Two of these gears in a row carry motion across a gauge motor to its output wheel without changing the ratio, each on a 0.8 mm fixed pin that stands 2.45 mm above a 2.5 mm boss, top at z = 0. All teeth are module 0.25 at 14.5 degrees and meet at z = 0.65 to 1.45: the first idler meets a 16-tooth pinion (shift +0.25) 7.09 mm away, the two stand 10.07 mm apart, and the second meets a 48-tooth wheel (shift -0.15) at 11.0 mm. Each mesh carries 0.58 N and passes its play to the hand, up to 105 °C. A steel plate's top is at z = 0.45, with a 1.3 mm rivet head 6.09 mm from the first axis; a stop lies at z = 1.7. The yearly quantity is 600,000.

With 40 teeth shifted by 0.15 module, one gear fits all three centre distances, so a single mould serves both places. Its tips reach 5.29 mm from the axis and pass the rivet head with about 0.15 mm to spare.

A 3.6 mm hub lifts the 0.8 mm rim 0.65 above the boss, which puts it 0.2 mm over the plate. It also lengthens the bore to 1.45 mm, which reduces tilt.

Backlash is a compromise between a steady hand and jamming in heat. Each idler's teeth are thinned by 0.025 mm, giving 0.05 between the two. Acetal outgrows a glass-filled base by about 10.07 x 75e-6 x 85 = 0.064 mm at 105 °C. At that distance the 14.5 degree flanks work at 16 degrees, so that uses 0.037 of the backlash. The mesh with the 48-tooth wheel is tighter: the wheel's teeth are thinned by only 0.0125, so it has 0.0375 and uses 0.036, and would be the first to bind. The 0.001 left is less than the 0.01 to which the teeth are moulded, so some motors could jam at 105 °C. The wheel's teeth must be thinned by 0.025 too, which leaves 0.014 and gives the hand 0.12 degrees more play.

The gear parts at its top. Two gates feed it in wells there, 0.2 mm deep, so no pip stands up toward the stop. A sleeve round the bore's core pin ejects it from below, by the hub's end.

The part in CadQuery (millimetres):

```python
"""Idler."""

from math import acos, atan2, cos, degrees, pi, radians, sin, tan
import cadquery as cq

PIN_RUN = 0.02
LEAD_IN = 0.3
GATE_DEPTH = 0.2
TOOTH_DEPTH, ROOT_ROUND = 2.5, 0.25  # in modules
IDLER = (0.25, 40, 0.15, 1.0, 0.1, 14.5)  # module, count, shift, addendum, thinning, angle
IDLER_Z = 4.95
UPPER_Z = 5.6
UPPER_TOP = 6.4
IDLER_MARKS = (0.9, 2.6, 2)
IDLER_HUB_D = 3.6
LONG_PIN_D = 0.8


def polar(length, angle):
    return (length * cos(radians(angle)), length * sin(radians(angle)))


def toothed(teeth, z=0):
    """An involute outline at height z, with one tooth on +x."""
    m, count, shift, addendum, thinning, pressure_angle = teeth
    angle, step = radians(pressure_angle), 360 / count
    pitch_r = m * count / 2
    base_r, tip_r = pitch_r * cos(angle), pitch_r + m * (shift + addendum)
    root_r = tip_r - m * TOOTH_DEPTH
    at_base = (pi / 2 + 2 * shift * tan(angle) - thinning) / count + tan(angle) - angle
    foot_r = root_r + m * ROOT_ROUND
    last = tan(acos(base_r / tip_r))
    rolls = [last * f for f in (0, 0.4, 0.62, 0.82, 1)]
    flank = [(base_r * (1 + t * t) ** 0.5, degrees(at_base - t + atan2(t, 1))) for t in rolls]
    foot_a = flank[0][1]

    outline = cq.Workplane("XY", origin=(0, 0, z)).moveTo(*polar(foot_r, -foot_a))
    for k in range(count):
        mid = k * step
        up = [polar(r, mid - a) for r, a in flank]
        down = [polar(r, mid + a) for r, a in reversed(flank)]
        outline = (
            outline.lineTo(*up[0])
            .threePointArc(up[1], up[2])
            .threePointArc(up[3], up[4])
            .lineTo(*down[0])
            .threePointArc(down[1], down[2])
            .threePointArc(down[3], down[4])
            .lineTo(*polar(foot_r, mid + foot_a))
            .threePointArc(polar(root_r, mid + step / 2), polar(foot_r, mid + step - foot_a))
        )
    return outline.close()


def marks(sizes, z):
    """The round gate marks on a gear's face."""
    d, radius, count = sizes
    return cq.Workplane("XY", origin=(0, 0, z)).polarArray(radius, 0, 360, count).circle(d / 2)


hub = cq.Workplane("XY").circle(IDLER_HUB_D / 2).extrude(UPPER_Z - IDLER_Z)
gear = toothed(IDLER, UPPER_Z - IDLER_Z).extrude(UPPER_TOP - UPPER_Z)
bore = cq.Workplane("XY").circle((LONG_PIN_D + PIN_RUN) / 2).extrude(UPPER_TOP - IDLER_Z)

result = (
    hub.union(gear)
    .cut(marks(IDLER_MARKS, UPPER_TOP - IDLER_Z).extrude(-GATE_DEPTH))
    .cut(bore)
    .faces("<Z")
    .edges(cq.selectors.RadiusNthSelector(0))
    .chamfer(LEAD_IN)
)
```
